Design the steel body of a driven roller for a machinery skate. Positions run along the axle, from the tyre's inner edge (0) outward.

- Tyre: polyurethane, cast on, 0 to 100, 135 mm outside and 15 thick.
- Drive: a 20-tooth pinion, module 3, 20 degrees, profile shift +0.5, 82.5 from the axle, at -35 to -5. Ratio 1.75.
- The gear case's floor lies 55.5 below the axle. Its 2 mm side wall passes at -3.5 to -1.5, with an opening 90 across. The opening's upper half reaches 8 further from the pinion, so that the roller can move into mesh.
- The skate's inner wall stands beside the teeth, with its face at -37.
- Bearings: two 32207 (35 x 72 x 24.25), back to back, each behind a 72 x 8 lip seal.
- Between them, loose spacers 44 across and a shim 45 across must stay on the axis until the axle is pushed in.
- Loads: 37 kN radial, 29 kN sideways in a turn, 1,470 N m if this roller drives alone.
- 1,200 a year.

Torque enters at one end and leaves through the tyre, so I cut the teeth on the core itself; no joint between gear and core then carries 1,470 N m. C45 turns well from bar and lets the teeth alone be induction-hardened.

The ratio gives 35 teeth. A profile shift of -0.5 matches the pinion and brings the tips to 108 across, 1.5 clear of the case's floor. Beside the teeth an 88 mm neck runs in the case's opening with 1 mm above and below, as a labyrinth. Where the upper half reaches further the gap is 9 mm, and the end faces of rim and tyre cover it from 1.5 mm away.

The rim is 105 across, with seven grooves 5 wide and 3 deep to key the tyre against side thrust.

Each bearing seat is 33.25 deep: bearing, 1 mm of gap and seal. Both are ground to 71.975 for a press fit, the second with the core trued to the first, so that they share an axis. Reliefs 63 across and 4 deep clear the cages. Between them a 45.5 mm bore keeps spacers and shim in line. Under the tooth roots 11 mm of steel remains round the seat.

The model, in CadQuery:

```python
"""Roller core."""

import math
import cadquery as cq

PLATE = 12
INNER_X = 150  # from the skate's middle to the inner wall's inside face
WALL_X = INNER_X + PLATE
ROLLER_W = 100
ROLLER_X = 199
CORE_D, CORE_NECK_D, CORE_GROOVES, CORE_GROOVE_W, CORE_GROOVE_DEPTH = 105, 88, range(22, 89, 11), 5, 3
BEARING_D = 72
BEARING_T = 24.25
BEARING_PRESS = 0.025  # cups sit in N6 seats
CAGE_RELIEF_D, CAGE_RELIEF, LAND_D = 63, 4, 45.5  # the land between the cups keeps long spacers and shim on the axis
SEAL_W, SEAL_GAP = 8, 1  # lip seals 42 x 72 x 8
MODULE, PRESSURE_ANGLE, BACKLASH, FACE = 3, 20, 0.15, 30
GEAR_TEETH = 35
OUTPUT_SHIFT = 0.5  # profile shift, plus on the output pinion and minus on the rollers, whose teeth so clear the gear case's floor
GEAR_X = WALL_X + 2  # the rollers' teeth and the output pinion
CUP_XS = (GEAR_X + SEAL_W + SEAL_GAP + BEARING_T, ROLLER_X + ROLLER_W - SEAL_W - SEAL_GAP - BEARING_T)
TEETH_Z, CUP_ZS = GEAR_X - ROLLER_X, [x - ROLLER_X for x in CUP_XS]
LEAD_IN = 0.5


def on_circle(pcd, angle):
    return pcd / 2 * math.cos(math.radians(angle)), pcd / 2 * math.sin(math.radians(angle))


def disc(d, z0, z1):
    return cq.Workplane("XY", origin=(0, 0, min(z0, z1))).circle(d / 2).extrude(abs(z1 - z0))


def rims(part, *circles):
    """The round edges about the z axis with these diameters and heights."""
    return part.edges("%CIRCLE").filter(lambda e: any(
        abs(2 * e.radius() - d) < 1e-3 and (e.Center() - cq.Vector(0, 0, z)).Length < 1e-3 for d, z in circles))


def tip_diameter(teeth, shift=0):
    return MODULE * (teeth + 2 + 2 * shift)


def gear_outline(teeth, shift=0):
    """Involute teeth, the first on +x."""
    pitch_r, tip_r = MODULE * teeth / 2, tip_diameter(teeth, shift) / 2
    base_r, root_r = pitch_r * math.cos(math.radians(PRESSURE_ANGLE)), tip_r - 2.25 * MODULE
    thickness = MODULE * (math.pi / 2 + 2 * shift * math.tan(math.radians(PRESSURE_ANGLE))) - BACKLASH

    def involute(r):
        angle = math.acos(min(base_r / r, 1))
        return math.tan(angle) - angle

    def flank(r, side, centre, wider=0):
        half = thickness / (2 * pitch_r) + involute(pitch_r) - involute(r) + wider / r
        return on_circle(2 * r, centre + side * math.degrees(half))

    def root_fillet(side, centre):
        return [flank(root_r, side, centre, (0.4 - 0.15 * shift) * MODULE), flank(root_r, side, centre), flank(start_r, side, centre)]

    start_r = max(base_r, root_r + 0.35 * MODULE)
    radii = [start_r + (tip_r - start_r) * (k / 4) ** 1.4 for k in range(5)]
    outline = cq.Workplane("XY")
    for k in range(teeth):
        centre, following = 360 * k / teeth, 360 * (k + 1) / teeth
        outline = (
            outline.bezier(root_fillet(-1, centre))
            .spline([flank(r, -1, centre) for r in radii])
            .threePointArc(on_circle(2 * tip_r, centre), flank(tip_r, 1, centre))
            .spline([flank(r, 1, centre) for r in reversed(radii)])
            .bezier(root_fillet(1, centre)[::-1])
            .threePointArc(on_circle(2 * root_r, (centre + following) / 2), root_fillet(-1, following)[0])
        )
    return outline.close()


def core_body():
    body = disc(CORE_D, 0, ROLLER_W)
    for z in CORE_GROOVES:
        groove = (
            cq.Workplane("XY", origin=(0, 0, z - CORE_GROOVE_W / 2))
            .circle(CORE_D / 2 + 1)
            .circle(CORE_D / 2 - CORE_GROOVE_DEPTH)
            .extrude(CORE_GROOVE_W)
        )
        body = body.cut(groove)
    return body


# The teeth are cut on the core, so no joint carries the roller's torque.
# The hob runs out over the rim's first 14 mm, where its flutes key the tread; they are left undrawn
body, teeth, seat = core_body(), gear_outline(GEAR_TEETH, -OUTPUT_SHIFT), BEARING_D - BEARING_PRESS
core = (
    body.union(disc(CORE_NECK_D, TEETH_Z + FACE, 0))
    .union(teeth.extrude(FACE).translate((0, 0, TEETH_Z)))
    .cut(disc(LAND_D, TEETH_Z, ROLLER_W))
)
for mouth, shoulder, way in ((TEETH_Z, CUP_ZS[0], 1), (ROLLER_W, CUP_ZS[1], -1)):
    core = core.cut(disc(seat, mouth, shoulder))
    core = core.cut(disc(CAGE_RELIEF_D, shoulder, shoulder + way * CAGE_RELIEF))
    core = rims(core, (seat, mouth), (LAND_D, shoulder + way * CAGE_RELIEF)).chamfer(LEAD_IN)

result = core
```
